This gear ends a three-stage train and turns an axle, in both wheel drives and the side brush of a cleaning robot: 300,000 a year. An acetal pinion of 12 teeth, module 0.6, 20° and profile shift +0.3 drives it from 17.4 mm away, over a 4 mm face. The axle's end is 4.6 mm thick, knurled to 4.85, and the gear is pressed on it. Take the lower face of the teeth as datum. In the wheel drives a ball bearing lies 1.5 mm below it, with an inner ring 6.9 mm across that turns with the axle and an outer ring that doesn't. In the side brush the fixed end of a nylon plain bearing lies at the same level, in a recess 8.4 mm across. Another gear sweeps past 4.5 mm above the datum, close to the axle. The wheel asks 0.15 N m running and 0.3 at the motor's current limit. Without that limit a stall would give 0.6.

With 46 teeth the stage gives 3.83:1 at the required 17.4 mm. A shift of −0.3 answers the pinion's +0.3.

At 0.3 N m the tooth force is 0.3 / 0.0138 = 22 N, and the negative shift and the backlash thin the root, so that its form factor is only 0.28: 22 / (4 × 0.6 × 0.28) = 33 MPa. PA6 takes that, with about 45 MPa of strength when moist, and runs well on acetal. A stall at 0.6 N m would double it to 65 MPa and could break the teeth, so the gear relies on the current limit.

The gear passing above allows only 4 mm of thickness there, so the hub grows downward instead. A 1.4 mm boss lengthens the bore to 5.4 mm. It tapers to 6.8 mm across and ends 0.1 mm over the bearing, so it can touch only the inner ring, which turns with it. In the side brush it rests and rubs on the fixed end of the plain bearing, since the brush hangs from the gear. Brush, axle and gear weigh about 10 g, so it bears only 0.1 N there.

The bore is 4.55 mm, and the knurl cuts into it. A ring-shaped recess 1.8 mm deep thins the web, so that hub and rim shrink evenly and the teeth stay round.

The part in build123d (millimetres):

```python
"""Output gear."""

import functools
import math
from build123d import *

DRAFT = 0.6
MODULE = 0.6
WHEEL = 46
SHIFT = 0.3
BACKLASH = 0.1
FACE = 4
AXLE_END = 4.6


def tan(angle):
    return math.tan(math.radians(angle))


def polar(r, angle, about=(0, 0)):
    return about[0] + r * math.cos(math.radians(angle)), about[1] + r * math.sin(math.radians(angle))


def disc(d, at=(0, 0)):
    with BuildSketch() as sketch, Locations(tuple(at[:2])):
        Circle(d / 2)
    return sketch.face()


def discs(d, points):
    return [disc(d, p) for p in points]


def outline(*corners):
    """A polygon through (x, y) or (x, y, corner radius)."""
    points = [c[:2] for c in corners]
    turn = sum(a[0] * b[1] - a[1] * b[0] for a, b in zip(points, points[1:] + points[:1]))
    with BuildSketch() as sketch:
        Polygon(*(points if turn > 0 else points[::-1]), align=None)
        for c in corners:
            if len(c) > 2 and c[2] > 0:
                fillet(sketch.vertices().sort_by_distance((*c[:2], 0))[0], c[2])
    return sketch.face()


def prisms(sketches, start, end, draft=DRAFT, on=Plane.XY):
    """Sketches extruded from one level to another, narrowing by the draft as they go."""
    base, way = on.offset(start), on.z_dir * math.copysign(1, end - start)
    solids = [Solid.extrude(base * s, way * abs(end - start)) for s in (sketches if isinstance(sketches, list) else [sketches])]
    if not draft:
        return solids
    return [s.draft([f for f in s.faces() if abs(f.normal_at().dot(way)) < 0.5], Plane(base.origin, z_dir=way), draft) for s in solids]


def pocket(*sizes, **more):
    cut(prisms(*sizes, **more))


def cut(solids):
    add(solids, mode=Mode.SUBTRACT)


def holes(d, points, start, end, on=Plane.XY):
    pocket(discs(d, points), start, end, 0, on)


def turned(*profile, at=(0, 0)):
    """A profile of (r, z) or (r, z, corner radius), revolved about an upright axis."""
    return Pos(*at) * Rot(0, 0, 90) * Solid.revolve(Plane.XZ * outline(*profile), 360, Axis.Z)


@functools.cache
def teeth(count, shift):
    """Involute teeth of 20 degrees; one tooth points along +x."""
    pitch = MODULE * count / 2
    base, tip, root = pitch * math.cos(math.radians(20)), pitch + MODULE * (0.95 + shift), pitch - MODULE * (1.25 - shift)

    def half(r):
        roll = math.acos(min(base / r, 1))
        width = MODULE * (math.pi / 2 + 2 * shift * tan(20)) - BACKLASH / 2
        return math.degrees(width / 2 / pitch + tan(20) - math.radians(20) - math.tan(roll) + roll)

    foot = base if base > root + 0.1 else root
    flank = (foot, (foot + tip) / 2, tip)
    edges = []
    for middle in (360 * k / count for k in range(count)):
        for s in (-1, 1):
            edges.append(Edge.make_three_point_arc(*[polar(r, middle + s * half(r)) for r in flank]))
            if foot > root:
                edges.append(Edge.make_line(*[polar(r, middle + s * half(r)) for r in (root, foot)]))
        edges.append(Edge.make_line(polar(tip, middle - half(tip)), polar(tip, middle + half(tip))))
        edges.append(Edge.make_line(polar(root, middle + half(root)), polar(root, middle + 360 / count - half(root))))
    return Face(Wire(edges))


with BuildPart() as gear:
    extrude(teeth(WHEEL, -SHIFT), FACE, dir=(0, 0, 1))
    add(turned((0, -1.4), (3.4, -1.4), (4.6, 0), (0, 0)))
    cut(turned((5, FACE), (5.2, FACE - 1.8), (10.8, FACE - 1.8), (11, FACE)))
    holes(AXLE_END - 0.05, [(0, 0)], -2, FACE)

result = gear.part
```
